The crews who operate this switchgear use two loose tools: a lever 400 mm long and a small hand crank. Both should hang on the outside of the unit's left wall, ready to hand.

- The wall is 2 mm sheet with two holes Ø6.6, 64 mm apart on a level line. The cable room lies behind it, and the holder must not come off from outside.
- The lever's socket passes a 35 mm opening, and nothing on the lever is thicker. The crank's bar is at most 20 mm thick.
- Each tool lifts out without moving the other.
- Somebody will lean on it: 250 N downward at the outer end of any arm.
- It may stand out 62 mm at most, as far as the earth pin on the same wall.
- Indoor substation, no upkeep.
- Yearly need: 300.

Three arms from one plate hold both tools: two level ones for the lever, and a third between them, 52 mm lower, for the crank. I cut the blank by laser from 5 mm S235, bend it and zinc it.

Each arm is 28 mm wide. With 250 N at the tip, 50.5 mm from the middle of the back plate, the bending stress is 250 × 50.5 / (28 × 5² / 6) = 108 MPa, less than half the yield strength.

The arms stand out 53 mm, and the rear upper one 48. Inside the upturned tips that leaves 43 and 38 mm, enough for the 35 mm socket. The lower tip ends 28 mm under the upper arms, so the 20 mm bar of the crank comes out below the lever.

The two holes in the back plate are tapped M6. The screws go in from the cable room, and there is nothing to undo outside.

CAD program (build123d, mm):

```python
"""Lever hook. Takes the operating lever and the charging crank, which are loose tools."""

from build123d import *

HOOK_Y, HOOK_W, HOOK_T = 130, 100, 5
HOOK_Z = (1104, 1156, 1222)  # lower arm, upper arms, top
HOOK_REACH = 53
HOOK_SCREWS = [(HOOK_Y + dy, 1205) for dy in (-32, 32)]
CUT = Mode.SUBTRACT


def strip(path, t, r=None):
    """A band of thickness t along a middle line, bent to the inside radius r (one thickness if left out)."""
    with BuildSketch() as band:
        with BuildLine():
            FilletPolyline(*path, radius=(r or t) + t / 2)
        trace(line_width=t)
    return band.sketch


def block(x0, x1, y0, y1, z0, z1, mode=Mode.ADD):
    with Locations(((x0 + x1) / 2, (y0 + y1) / 2, (z0 + z1) / 2)):
        Box(abs(x1 - x0), abs(y1 - y0), abs(z1 - z0), mode=mode)


def drill(axis, d, points, reach=10):
    """Holes along an axis, reaching so far to both sides of each point."""
    with Locations(*points):
        Cylinder(d / 2, 2 * reach, rotation={"X": (0, 90, 0), "Y": (90, 0, 0), "Z": (0, 0, 0)}[axis], mode=CUT)


def fold(axis, path, t, start, end, r=None):
    """Bent sheet that runs along an axis; path is its middle line in the other two coordinates."""
    plane, way = {"X": (Plane.YZ.offset(start), (1, 0, 0)), "Y": (Plane.XZ.offset(-start), (0, 1, 0)), "Z": (Plane.XY.offset(start), (0, 0, 1))}[axis]
    extrude(plane.location * strip(path, t, r), end - start, dir=way)


(low, high, top), h = HOOK_Z, HOOK_T / 2
y0, y1 = HOOK_Y - HOOK_W / 2, HOOK_Y + HOOK_W / 2
with BuildPart() as hook:
    block(-HOOK_T, 0, y0, y1, high + 20, top)
    for y, z, reach, tip in ((y0, high, HOOK_REACH, 31), (HOOK_Y - 14, low, HOOK_REACH, 24), (y1 - 28, high, HOOK_REACH - HOOK_T, 31)):
        fold("Y", [(-h, top), (-h, z + h), (h - reach, z + h), (h - reach, z + tip)], HOOK_T, y, y + 28)
    drill("X", 6, [(0, y, z) for y, z in HOOK_SCREWS])

result = hook.part
```
